Some customers mount their actuator by its tube, and need to choose where. Design the mount that grips the tube at any place, can be loosened and moved, and takes 4,950 N along the tube when the actuator jams.

The tube is aluminium, 57.15 mm outside with a 3.8 mm wall, painted to about 57.4 mm. Datum: tube axis and the flat face toward the customer's plate. That plate has four bolts in 14.3 mm holes on a 108 mm circle, 50.8 mm apart across the short side. Others use two 12.7 mm trunnion pins instead, on one line through the tube axis, parallel to the long side and 11.2 mm behind the face. Their brackets stand 125 mm apart and the pins reach up to 25 mm in.

It lives outdoors. Quantity: 1,000 a year.

The part has to flex to grip, and carry bolts and pins without cracking, so I choose ductile iron of ASTM A536 grade 80-55-06, sand cast, then faced, bored and drilled, and slit last. Bare iron rusts outdoors, so it is painted at the end, but not in the bore, which has only 0.1 mm of play on the tube, nor in the trunnion holes.

The plate is 22.4 mm thick, 120 × 75 mm, which gives the trunnion holes full metal around them. Behind it a 74 mm hub adds 28 mm, so the grip on the tube is about 50 mm long and the pressure on its thin wall stays spread. The bore is 57.5 mm and slides over the paint.

The trunnion holes are bored 12.8 mm: at 12.7 mm, the pins' own size, a pin would have no play to go in and turn. The plate's corners have a 12 mm radius, which leaves at least 4.5 mm of iron outside the four bolt holes. A 19 mm radius would leave only 2.0 to 2.6 mm, of which a sand casting can lose about 1 mm.

One M12 bolt through two ears closes a 5 mm slit. At 70 N m it pulls about 70 / (0.2 × 0.012) = 29 kN. If the bore's two halves press with no more than that, at 0.12 friction they hold 7 kN against 4.95. The paint makes friction uncertain, so this needs a test. The same pull bends each ear at its root, 16 mm from the bolt, with 29,000 × 16 / (22.4 × 19.7² / 6) = 320 MPa. Common ductile iron yields at 250 to 310 MPa, so I choose grade 80-55-06, which yields at about 380. The slit is wide because the ears move further than the bore and must not meet first. A tapered notch is cast in the hub along the slit.

The part in CadQuery (millimetres):

```python
"""Clamp. The origin is on the tube's axis, in the middle of the plate: the flat face is at z = 11.2, the hub points to -z, the ears to +x, and the trunnion holes lie along y."""

import math
import cadquery as cq

PIN_BORE = 12.8  # a 12.7 pin goes in and turns
CLEAR = {2: 2.4, 3: 3.4, 4: 4.5, 5: 5.5, 6: 6.6, 10: 11, 12: 13}
LEAD_IN = 0.5
CLAMP_T = 22.4
CLAMP_H = 75
CLAMP_W = 120
CLAMP_R = 12  # leaves at least 4.5 of iron outside the flange holes
CLAMP_HUB = (74, 28)
CLAMP_BORE = 57.5
CLAMP_EAR_H, CLAMP_EAR_W, CLAMP_EAR_SEAT, CLAMP_SPOT_D, CLAMP_BOLT_H, CLAMP_SLIT = 73, 44, 20, 21.5, 57, 5  # the ears are still 2 apart when the clamp grips
CLAMP_NOTCH = (10, 7, 25)  # cast in the hub along the slit: wide at its mouth, wide at its round end, deep
TRUNNION_W, TRUNNION_PAD, TRUNNION_DEEP, CLAMP_STOCK, CLAMP_DRAFT = 61, 32, 25, 2, 1.5
FLANGE_HOLE, FLANGE_CIRCLE, FLANGE_PITCH = 14.3, 108, 50.8
FLANGE_HOLES = [(i * FLANGE_PITCH / 2, j * math.sqrt(FLANGE_CIRCLE**2 - FLANGE_PITCH**2) / 2) for i in (-1, 1) for j in (-1, 1)]


def level(z):
    return cq.Workplane("XY", origin=(0, 0, z))


def seat(d, depth):
    """The cutter of a bore with a lead-in, from the origin upward."""
    corners = [(0, -0.5), (d / 2 + LEAD_IN + 0.5, -0.5), (d / 2, LEAD_IN), (d / 2, depth), (0, depth)]
    return cq.Workplane("XZ").polyline(corners).close().revolve(360, (0, 0, 0), (0, 1, 0))


def clamp_casting():
    """In ductile iron ASTM A536 grade 80-55-06: the bolt bends the ears' roots to 320 MPa."""
    front, hub_end = CLAMP_T / 2 + CLAMP_STOCK, -CLAMP_T / 2 - CLAMP_HUB[1]
    x, y = (CLAMP_H + 1) / 2, CLAMP_W / 2
    ear_x, ear_y = CLAMP_EAR_H + 0.5, (CLAMP_EAR_W + 1) / 2
    plate = (
        cq.Sketch()
        .polygon([(-x, -y), (x, -y), (x, -ear_y), (ear_x, -ear_y), (ear_x, ear_y), (x, ear_y), (x, y), (-x, y), (-x, -y)])
        .vertices(">Y or <Y")
        .fillet(CLAMP_R)
        .reset()
        .vertices(cq.selectors.BoxSelector((x - 1, -ear_y - 1, -1), (ear_x + 1, ear_y + 1, 1)))
        .fillet(3)
        .reset()
    )
    casting = level(front).placeSketch(plate).extrude(-CLAMP_T - CLAMP_STOCK, taper=CLAMP_DRAFT)
    pads = level(front).rect(TRUNNION_PAD + 1, 2 * (TRUNNION_W + CLAMP_STOCK)).extrude(-CLAMP_T - CLAMP_STOCK, taper=CLAMP_DRAFT)
    hub = (
        level(-CLAMP_T / 2)
        .circle(CLAMP_HUB[0] / 2)
        .extrude(-CLAMP_HUB[1], taper=CLAMP_DRAFT)
        .faces("<Z")
        .edges()
        .fillet(2)
    )
    mouth, end, deep = CLAMP_NOTCH
    notch = (
        cq.Sketch()
        .polygon([(-mouth / 2, hub_end), (mouth / 2, hub_end), (end / 2, hub_end + deep), (-end / 2, hub_end + deep), (-mouth / 2, hub_end)])
        .vertices(">Y")
        .fillet(0.45 * end)
        .reset()
    )
    return casting.union(pads).union(hub).cut(cq.Workplane("YZ").placeSketch(notch).extrude(CLAMP_HUB[0]))


long = CLAMP_T + CLAMP_HUB[1]

# the flat face and the ends of the trunnion pads
clamp = clamp_casting().intersect(level(CLAMP_T / 2).rect(200, 2 * TRUNNION_W).extrude(-200))

clamp = clamp.cut(seat(CLAMP_BORE, long + 1).translate((0, 0, CLAMP_T / 2 - long)))
clamp = clamp.cut(level(0).pushPoints(FLANGE_HOLES).circle(FLANGE_HOLE / 2).extrude(CLAMP_T, both=True))

# for 1/2 inch trunnion pins
pin = seat(PIN_BORE, TRUNNION_DEEP).rotate((0, 0, 0), (1, 0, 0), -90).translate((0, -TRUNNION_W, 0))
clamp = clamp.cut(pin).cut(pin.mirror("XZ"))

# the ears' bolt hole, with a spot face on each side
bolt = cq.Workplane("XZ", origin=(CLAMP_BOLT_H, 0, 0)).circle(CLEAR[12] / 2).extrude(CLAMP_EAR_SEAT, both=True)
spot = cq.Workplane("XZ", origin=(CLAMP_BOLT_H, -CLAMP_EAR_SEAT, 0)).circle(CLAMP_SPOT_D / 2).extrude(4)
clamp = clamp.cut(bolt).cut(spot).cut(spot.mirror("XZ"))

clamp = clamp.cut(cq.Workplane("XY").box(CLAMP_EAR_H + 2, CLAMP_SLIT, 2 * long, centered=(False, True, True)))

result = clamp
```
